A small motor slides into the neck of a plastic gearbox, and something must keep it on its seat when the toy car is knocked about. That is this part's job. It must go on and come off by hand.

Measured forward from the motor's rear face, on the motor's axis:
- Two hooks stand on opposite flats of the neck, 17.2 mm apart. Their holding faces are at 19.6 mm. Each hook is 4.4 mm wide and 1.6 mm long, with a 0.7 mm lip that leaves 1.5 mm beneath it.
- The rear face carries a boss 10 mm across and 1.6 mm high, with a turning shaft end in it.
- Two solder tags stand out at 3.2 mm, 5.8 mm to either side of the axis. Leads are soldered to them, so keep clear.
- The motor weighs 18 g.

40,000 a year, indoors.

Holding the motor without rattle calls for a part that stretches, so this is a soft U, moulded in TPU, that hooks on at both ends.

The eyes are placed 0.4 mm short of the hooks. Over 19.6 mm that is a stretch of 2%, which keeps the motor pulled forward and takes up moulding error.

The legs are 1 mm thick and 9.4 mm wide, so they pass 1.1 mm inside the solder tags. Each eye is 5 mm wide, for a 4.4 mm hook. Round the eyes the ends are 10.4 mm wide and 1.4 mm thick, which leaves 7.6 mm² beside each eye and still slips under the lip with 0.1 mm to spare.

At the back the strap widens to a 13 mm ring. Its 10.2 mm hole fits round the boss, centres the strap and keeps it off the turning shaft. The ring's two sides are the weakest section, 2.8 mm² together, for a motor that weighs 0.18 N.

The part in CadQuery (millimetres):

```python
"""Motor strap. y runs backward along the motor's axis: the hooks' holding faces are at y = 30.6 and the motor's rear face at y = 50.2. The hooks stand toward +z and -z."""

import cadquery as cq

PLAY = 0.2  # on the diameter of moulded fits
CASE_H = 22.5
INNER_DEPTH = 8.6
HOOK_Y = 30.6
MOTOR_Y = 25.2
MOTOR_L = 25
CAP_BOSS_D = 10
STRAP_T, STRAP_W, STRAP_BEND_R, STRAP_EYE_W, STRAP_EYE_L, STRAP_BAR = 1, 9.4, 2.6, 5, 5, 2
STRAP_PAD_T, STRAP_PAD_W, STRAP_PAD_L = 1.4, 10.4, 9  # each end is thicker and wider round its eye
STRAP_BACK_W = 13  # round the cap's boss
STRAP_EYE_Y = HOOK_Y + 0.4  # moulded short, so that it pulls the motor onto its seat


def strap_loop(grow):
    """The room inside the strap's U, grown by so much."""
    return (
        cq.Workplane("YZ", origin=(0, HOOK_Y - STRAP_BAR - 1, 0))
        .rect(MOTOR_Y + MOTOR_L + grow - HOOK_Y + STRAP_BAR + 1, 2 * (INNER_DEPTH + grow), centered=(False, True))
        .extrude(STRAP_BACK_W / 2, both=True)
        .edges("|X and >Y")
        .fillet(STRAP_BEND_R + grow)
    )


back = MOTOR_Y + MOTOR_L
end = cq.Workplane("XY", origin=(0, HOOK_Y - STRAP_BAR, 0))

pads = end.box(STRAP_BACK_W, STRAP_PAD_L, 2 * (INNER_DEPTH + STRAP_PAD_T), centered=(True, False, True))
eyes = (
    cq.Workplane("XY", origin=(0, STRAP_EYE_Y, 0))
    .rect(STRAP_EYE_W, STRAP_EYE_L, centered=(True, False))
    .extrude(CASE_H, both=True)
)
legs = (
    end.box(STRAP_W, back, 2 * CASE_H, centered=(True, False, True))
    .union(end.box(STRAP_PAD_W, STRAP_PAD_L, 2 * CASE_H, centered=(True, False, True)))
    .edges("|Z and <Y")
    .fillet(STRAP_BAR)
    .cut(eyes)
)

rear = cq.Workplane("XZ", origin=(0, back, 0))
strap = (
    strap_loop(STRAP_T)
    .union(pads)
    .cut(strap_loop(0))
    .intersect(legs)
    .union(rear.circle(STRAP_BACK_W / 2).extrude(-STRAP_T))
    .cut(rear.circle((CAP_BOSS_D + PLAY) / 2).extrude(2 * STRAP_T, both=True))
)

result = strap
```
